A glass syringe barrel is bonded into a steel cap. This part leads the liquid through the cap and keeps it off the steel and the bond. Heights are from the glass's end face, positive toward the cap's nose.

- Glass: bore 14.6 mm, outside 17 mm.
- The plunger comes up to −3.5 mm.
- Cap: socket 17.1 mm in diameter with its floor at +1; from there a 3 mm hole runs to the nose's end at +8.2.
- At the nose a flat seal with a 1.5 mm hole presses on the end.
- An FKM O-ring 12 × 1.5 is in stock for this glass.
- Pressure: 5.5 bar in work, 8 bar with a blocked line.
- Liquids: acid media and bleach.
- Dead volume should be small.
- Needed: 1,200 a year.

PTFE bears both liquids and is soft enough to seal by a tight fit, so one turned piece lines the whole way from glass to nose.

Inside the glass sits a land of 14.66 mm, 0.06 mm tight. PTFE creeps, so an O-ring backs it up in a groove of 12.2 mm root diameter. The 1.2 mm gap squeezes the 1.5 mm cord by a fifth. Land and groove take 3 mm, which leaves 0.5 mm to the plunger.

A flange 1 mm thick and 16.9 mm across fills the space between glass and socket floor. It sets the depth, and keeps the glass off the steel.

The tube is 3.08 mm in diameter, a light press in the cap's hole, and ends flush with the nose. Its 1.5 mm passage matches the seal and holds little liquid. At 11.2 mm the passage is long for its width, so it is drilled from both ends.

The model, in CadQuery:

```python
"""Cap liner. Plugs the glass with a tight land and an O-ring behind it, which keep acid media and bleach off the cap and its bond.
z = 0 is the land's end, 3 mm inside the glass's end face, and Z points to the nose. VALVE_Z and CAP_Z are heights above the pump's feet."""

import cadquery as cq

VALVE_Z = 289
PASSAGE_D = 1.5
PORT_FLOOR = -6.8
SEAL_T = 1.5
BORE_D = 14.6
CAP_Z = 264.5
CAP_SOCKET = 9
CAP_HOLE = 3
RING_GROOVE_W = 2
RING_GROOVE_D = 12.2
LAND_D = BORE_D + 0.06  # tight in the glass
LINER_D, LINER_FLANGE_D, LINER_FLANGE, LINER_LAND = CAP_HOLE + 0.08, 16.9, 1, 1
LINER_SPIGOT = LINER_LAND + RING_GROOVE_W
GLASS_TOP = CAP_Z + CAP_SOCKET - LINER_FLANGE
LINER_Z = GLASS_TOP - LINER_SPIGOT
SEAL_Z = VALVE_Z + PORT_FLOOR - SEAL_T
LINER_L = SEAL_Z - LINER_Z


def half_section(corners):
    """The sketch of a turned piece, from its (radius, z) corners."""
    return cq.Workplane("XZ").polyline(corners).close()


def liner_profile():
    land, root, flange, tube, back = LAND_D / 2, RING_GROOVE_D / 2, LINER_FLANGE_D / 2, LINER_D / 2, LINER_SPIGOT + LINER_FLANGE
    return [(land - 0.3, 0), (land, 0.5), (land, LINER_LAND), (root, LINER_LAND), (root, LINER_SPIGOT), (flange, LINER_SPIGOT), (flange, back),
            (tube, back), (tube, LINER_L - 0.2), (tube - 0.2, LINER_L)]


liner = half_section([(PASSAGE_D / 2, 0), *liner_profile(), (PASSAGE_D / 2, LINER_L)]).revolve(360, (0, 0), (0, 1))

result = liner
```
